This plate holds the stirrer drive under an induction hob. Datum: stirrer axis at the plate's underside; y rear, z up, mm.

- Bearing sleeve on top, round an 8 shaft: three M3 from below, flush, on a 36 circle.
- Worm gear motor on top, axis (30, 136.2), M4 holes at x −35 and 13, y ±15 from it. A 13 boss stands round its shaft, and its cooling air comes up through a 30 opening at (−40, 136.2). The belt below needs 6.5 inward to go on and 1.5 outward to tension; it pulls up to 160 N.
- Standoffs, M4: (±74, ±74), (64, 136.2), (−62, 104.2).
- Door: in front, screws at x ±50, z 25 and 72, meeting a face at y −119.5. The pot, 200 °C, reaches y −104.5.
- Fan below at (0, −53), 44 opening, hung on two pressed-in M3 studs at (−20, −73) and (20, −33); air returns at radius 58.
- 12 mm lead holes: (±31, −11), (−73, 121).
- Two plugs below at x ±77, y 146 and 155, M3.

Between drawer sides 189 apart. 2,000 a year.

The sleeve's screws must lie flush below, where the pulley turns. An M3 countersink is 1.7 deep, so I take 3 mm aluminium; 1.5 sheet would be cut right through. The same thickness keeps motor and sleeve square under the belt's pull.

One bend at the front gives an upstand 87 high. It carries the door and stands between it and the hot pot.

The motor's holes are slots along the line between the two axes, with 8 of travel: 6.5 in, 1.5 out. Only three are cut, because the fourth would lie over the belt.

The plate is 178 wide, so liquid can run off both edges inside the drawer's sides. One 44 opening lets the fan's air up under the coil, and three 30 openings let it back. The laser cuts everything except the sleeve's three holes, which are drilled and countersunk in a jig.

The model, in build123d:

```python
"""Drive plate. Its underside is z = 0, but y = 0 lies 48 behind the stirrer's axis: y here is the brief's y less 48.
The heights in DOOR_SCREWS and UPSTAND_Z count from 63 (DRIVE_Z) below the underside."""

import math
from build123d import *

DOCK_X = 77
DOCK_PLUG_HOLES = (-17, -8)
DOOR_SCREWS = [(x, z) for x in (-50, 50) for z in (88, 135)]
DRIVE_Z, DRIVE_T, DRIVE_W, DRIVE_FRONT, DRIVE_REAR, UPSTAND_Z = 63, 3, 178, -167.5, 115, 150
POT_Y = -48
HOB_EARS = [(x, y) for x in (-74, 74) for y in (-74, 74)]
HOB_HOLES = [(-31, -11), (31, -11)]
COIL_FAN_R, COIL_INLET, COIL_OUTLET_R, COIL_OUTLET, COIL_OUTLET_TURNS = 53, 44, 58, 30, (30, 90, 150)
SMALL_FAN = (50, 15, 40)
BELT_SPAN = 139.42
BELT_SLACK = 6.5
BELT_TAKE_UP = 1.5
MOTOR_X = 30
MOTOR_Y = POT_Y + math.sqrt(BELT_SPAN**2 - MOTOR_X**2)
MOTOR_HOLES = [(x, y) for x in (-35, 13) for y in (-15, 15)]
MOTOR_COVER_EARS = [(34, 0), (-92, -32)]
MOTOR_AIR = (-70, 30)
MOTOR_CABLE = (-73, 73)
SMALL_GROMMET = (12, 8)
SLEEVE_THROAT = 18
SLEEVE_PCD = 36
UP = (Align.CENTER, Align.CENTER, Align.MIN)
CUT = Mode.SUBTRACT


def bore(places, z0, z1, d):
    with Locations(*[(x, y, min(z0, z1)) for x, y in places]):
        Cylinder(d / 2, abs(z1 - z0), align=UP, mode=CUT)


def cross_bore(points, way, length, d):
    """Holes along a direction, each centred on its point."""
    with Locations(*[facing(p, way) for p in points]):
        Cylinder(d / 2, length, mode=CUT)


def facing(point, way, x_dir=None):
    """The place whose z axis points along way."""
    return Plane(origin=point, x_dir=x_dir, z_dir=way).location


def polar(r, angle, about=(0, 0)):
    return about[0] + r * math.cos(math.radians(angle)), about[1] + r * math.sin(math.radians(angle))


def corners(size, about=(0, 0)):
    return [(about[0] + sx * size[0] / 2, about[1] + sy * size[1] / 2) for sx in (-1, 1) for sy in (-1, 1)]


def folded(plane, points, t):
    """The section of a sheet along its mid-line, with square bends of inner radius t."""
    points = [Vector(p) for p in points]
    ways = [(b - a).normalized() for a, b in zip(points, points[1:])]
    lefts = [Vector(-w.Y, w.X) * t / 2 for w in ways]
    shifts = [lefts[0], *(a + b for a, b in zip(lefts, lefts[1:])), lefts[-1]]
    with BuildSketch(plane) as section:
        with BuildLine():
            Polyline(*[p + s for p, s in zip(points, shifts)], *[p - s for p, s in zip(points, shifts)][::-1], close=True)
        make_face()
        for p, s, a, b in zip(points[1:], shifts[1:], ways, ways[1:]):
            inward = s if a.cross(b).Z > 0 else -s
            fillet(section.vertices().sort_by_distance(p - inward)[0], 2 * t)
            fillet(section.vertices().sort_by_distance(p + inward)[0], t)
    return section.sketch


HOB_SCREWS = [(x, POT_Y + y) for x, y in HOB_EARS]
MOTOR_COVER_SCREWS = [(MOTOR_X + x, MOTOR_Y + y) for x, y in MOTOR_COVER_EARS]
MOTOR_SCREWS = [(MOTOR_X + x, MOTOR_Y + y) for x, y in MOTOR_HOLES if x < 0 or y > 0]  # the fourth hole lies over the belt
SLEEVE_HOLES = [polar(SLEEVE_PCD / 2, a) for a in (30, 150, 270)]
COIL_OUTLETS = [polar(COIL_OUTLET_R, a) for a in COIL_OUTLET_TURNS]
COIL_FAN_AT = (0, POT_Y - COIL_FAN_R)
COIL_FAN_STUDS = corners((SMALL_FAN[2], SMALL_FAN[2]), COIL_FAN_AT)[::3]
PLUG_SCREWS = [(s * DOCK_X, DRIVE_REAR + y) for s in (1, -1) for y in DOCK_PLUG_HOLES]
SLEEVE_SCREWS = [(x, POT_Y + y) for x, y in SLEEVE_HOLES]
BELT_TURN = math.degrees(math.atan2(MOTOR_Y - POT_Y, MOTOR_X))

front = DRIVE_FRONT + DRIVE_T / 2
with BuildPart() as plate:
    section = folded(Plane.YZ, [(DRIVE_REAR, DRIVE_T / 2), (front, DRIVE_T / 2), (front, UPSTAND_Z - DRIVE_Z)], DRIVE_T)
    extrude(section, amount=DRIVE_W / 2, both=True)  # the upstand carries the door and shields it from the pot
    fillet(plate.edges().filter_by(Axis.Y).group_by(Axis.Z)[-1] + plate.edges().filter_by(Axis.Z).group_by(Axis.Y)[-1], 5)
    cross_bore([(x, front, z - DRIVE_Z) for x, z in DOOR_SCREWS], (0, 1, 0), 2 * DRIVE_T, 3.2)
    with BuildSketch():  # the motor slides in until the belt goes over the pulleys' flanges, and out to tension it
        for places, d in ((MOTOR_SCREWS, 4.5), ([(MOTOR_X, MOTOR_Y)], 14)):
            with Locations(*[polar((BELT_TAKE_UP - BELT_SLACK) / 2, BELT_TURN, at) for at in places]):
                SlotCenterToCenter(BELT_TAKE_UP + BELT_SLACK, d, rotation=BELT_TURN)
    extrude(amount=DRIVE_T, mode=CUT)
    for places, d in (
        (HOB_SCREWS + MOTOR_COVER_SCREWS, 4.5),
        ([(0, POT_Y)], SLEEVE_THROAT),
        ([MOTOR_CABLE, *((x, POT_Y + y) for x, y in HOB_HOLES)], SMALL_GROMMET[0]),
        (PLUG_SCREWS, 3.4),
        (COIL_FAN_STUDS, 3),
        ([COIL_FAN_AT], COIL_INLET),
        ([(x, POT_Y + y) for x, y in COIL_OUTLETS], COIL_OUTLET),
        ([(MOTOR_X + MOTOR_AIR[0], MOTOR_Y)], MOTOR_AIR[1]),
    ):
        bore(places, 0, DRIVE_T, d)
    with Locations(*[facing((x, y, 0), (0, 0, -1)) for x, y in SLEEVE_SCREWS]):
        CounterSinkHole(1.7, 3.4, DRIVE_T, 90)

result = plate.part
```
